- Closes the top of a plastic electronics case that is screwed up against a flat metal plate; the lid is clamped between them.
- Datum: centre of the case rim.
- Case: 74 x 105 mm outside, 2.5 mm walls, 2 mm corner radii. Its four ears span x = 35.5 to 45.5 and y = 43.5 to 50.5, mirrored to each corner.
- M3 screws pass at (±41.5, ±47), each through a boss on the case's ear, 6.4 mm across, that stands 1 mm above the rim and stops the lid there.
- A foam seal as wide as the wall lies on the rim, squeezed to 1 mm.
- A modem, 32 x 22 x 5 mm, is stuck underneath at (0, 30).
- Thickness above the seal: at most 2.5 mm.
- Rain and dust, -25 to 55 °C; 300 a year.

The metal plate backs the lid, so the lid needs little stiffness of its own. A flat 2 mm sheet in PA12 is enough, and it stays inside the 2.5 mm allowed. Powder printing needs no tool at this volume.

The outline repeats the case and its ears, so the clamp force passes straight down at the four 3.4 mm screw holes.

A lip on the underside locates the lid before the screws go in. It is 1.5 mm thick and sits 0.3 mm inside the case walls. It is 3 mm deep, so it still reaches 2 mm into the case below the squeezed foam. The space inside the lip is 65 mm wide and leaves a flat area for the modem.

The model, in build123d:

```python
"""Control lid. z = 0 is its underside, on the squeezed seal, 1 mm above the case rim; the lip points down."""

from math import acos, sin, tan
from build123d import *

CLEAR = {3: 3.4, 4: 4.3, 5: 5.3}
CASE_W = 74
CASE_L = 105
CASE_WALL = 2.5
CASE_R = 2
LID_T = 2
CASE_SCREWS = [(x, y) for x in (-41.5, 41.5) for y in (-47, 47)]


def outline(points):
    """A face through corners (u, v) or (u, v, radius)."""
    corners = []
    for before, here, after in zip(points[-1:] + points[:-1], points, points[1:] + points[:1]):
        p = Vector(*here[:2])
        if len(here) == 2:
            corners.append([p])
            continue
        a, b = (Vector(*before[:2]) - p).normalized(), (Vector(*after[:2]) - p).normalized()
        half, r = acos(a.dot(b)) / 2, here[2]
        corners.append([p + a * (r / tan(half)), p + (a + b).normalized() * (r / sin(half) - r), p + b * (r / tan(half))])
    edges = []
    for corner, following in zip(corners, corners[1:] + corners[:1]):
        if len(corner) == 3:
            edges.append(Edge.make_three_point_arc(*corner))
        edges.append(Edge.make_line(corner[-1], following[0]))
    face = Face(Wire(edges))
    return face if face.normal_at().Z > 0 else -face


def rods(plane, points, d, length):
    """Cylinders that stand on a plane, or go into it if the length is negative."""
    way = plane.z_dir * (1 if length > 0 else -1)
    return [Solid.make_cylinder(d / 2, abs(length), Plane(plane.from_local_coords(p), z_dir=way)) for p in points]


def holes(plane, points, d, length):
    add(rods(plane, points, d, length), mode=Mode.SUBTRACT)


def box(u0, u1, v0, v1, r=None):
    return outline([(*p, r) if r else p for p in ((u0, v0), (u1, v0), (u1, v1), (u0, v1))])


def case_plan(shrink=0):
    return box(-CASE_W / 2 + shrink, CASE_W / 2 - shrink, -CASE_L / 2 + shrink, CASE_L / 2 - shrink, CASE_R)


def case_ears():
    return [box(x - 6 + 2 * (x < 0), x + 4 + 2 * (x < 0), y - 3.5, y + 3.5, 1) for x, y in CASE_SCREWS]


with BuildPart() as lid:
    with BuildSketch():
        add([case_plan(), *case_ears()])
    extrude(amount=LID_T)
    with BuildSketch():  # locating lip
        add(case_plan(CASE_WALL + 0.3))
        add(case_plan(CASE_WALL + 1.8), mode=Mode.SUBTRACT)
    extrude(amount=-3)
    holes(Plane.XY, CASE_SCREWS, CLEAR[3], LID_T)

result = lid.part
```
